A drone's obstacle sensor has one infrared receiver, which looks straight up inside a closed housing. The part to design brings it echoes from all round.
- Datum: the underside of the housing's roof, on the receiver's axis.
- Roof: 1.0 mm thick, with a 4.5 mm round hole.
- Below the roof is a well of 8.4 x 5.6 mm, which widens to 8.6 x 5.8 mm at its foot. The receiver's top lies 3.7 mm down and must not be touched.
- Light: 940 nm, arriving level from any side, to be sent down onto the receiver. Visible light should be held back.
- It may stand up to 3 mm above the roof.
- It must not be pushed out from inside or lost in a 1 m drop.
- 100,000 are needed a year.

Level light has to turn through a right angle, whichever side it comes from. A 45° cone sunk into the top of a clear post does that: light inside polycarbonate meets the cone at 45°, beyond the critical angle of about 40°, and is reflected down without a mirror coating.

The grade is black to the eye but passes infrared. Moulding gives the cone its polish straight from the tool.

The post is 4.4 mm across for the 4.5 mm hole and stands 1.9 mm above the roof. The cone is 2.6 mm wide and 1.2 mm deep, so it lies wholly above the roof, where level light can reach it.

A 5.4 mm flange seats under the roof and stops the dome from leaving upward. Below it a 3.8 mm stem carries the light to 3.0 mm under the datum, 0.7 mm short of the receiver.

Only glue keeps the dome from dropping inward onto the receiver: the flange's upper face is bonded to the roof all round the hole. A 1 m drop that ends within 1 mm gives 1,000 g, which on the dome's 0.1 g is 1 N, or 0.14 MPa on 7 mm² of glue.

That holds only while nothing strikes the dome, and it is the drone's highest point. If the 160 g drone lands on its back and stops within even 10 mm, it presses the dome inward with 157 N, or 22 MPa on the glue. That is more than such a narrow ring of glue can be trusted with, so the dome as drawn can be driven onto the receiver and misses the 1 m drop.

The flange must move to the top of the roof, 7 mm wide and 0.6 mm thick, which keeps it below the cone; the dome then goes in from outside. The roof takes the 157 N at 7 MPa, and glue under the flange, now 23 mm², holds 45 N against a push from inside at only 2 MPa.

The part in build123d (millimetres):

```python
"""Receiver dome. A light guide, black to the eye; its conical dimple turns echoes from all sides down onto the receiver. z = 0 is the flange's seat."""

import math
from build123d import *

THIN = 1.0
DRAFT = 0.7
DOME_D, DOME_PROUD = 4.4, 1.9


def lean(height, draft=DRAFT):
    return abs(height) * math.tan(math.radians(draft))


def cone(at, d, z0, z1, draft=0):
    """A round of diameter d at z0, narrowing toward z1."""
    plane = Plane((at[0], at[1], z0), x_dir=(1, 0, 0), z_dir=(0, 0, math.copysign(1, z1 - z0)))
    if draft:
        return Solid.make_cone(d / 2, d / 2 - lean(z1 - z0, draft), abs(z1 - z0), plane)
    return Solid.make_cylinder(d / 2, abs(z1 - z0), plane)


def cut(solids):
    add(solids, mode=Mode.SUBTRACT)


def holes(places, d, mouth, floor, draft=0):
    cut([cone(at, d, mouth, floor, draft) for at in places])


top = THIN + DOME_PROUD
with BuildPart() as dome:
    add(cone((0, 0), DOME_D, 0, top))
    fillet(dome.edges().group_by(Axis.Z)[-1], 0.8)
    add([cone((0, 0), DOME_D + 1, 0, -THIN), cone((0, 0), DOME_D - 0.6, -THIN, -3, 2)])
    holes([(0, 0)], 2.6, top, top - 1.2, 45)

result = dome.part
```
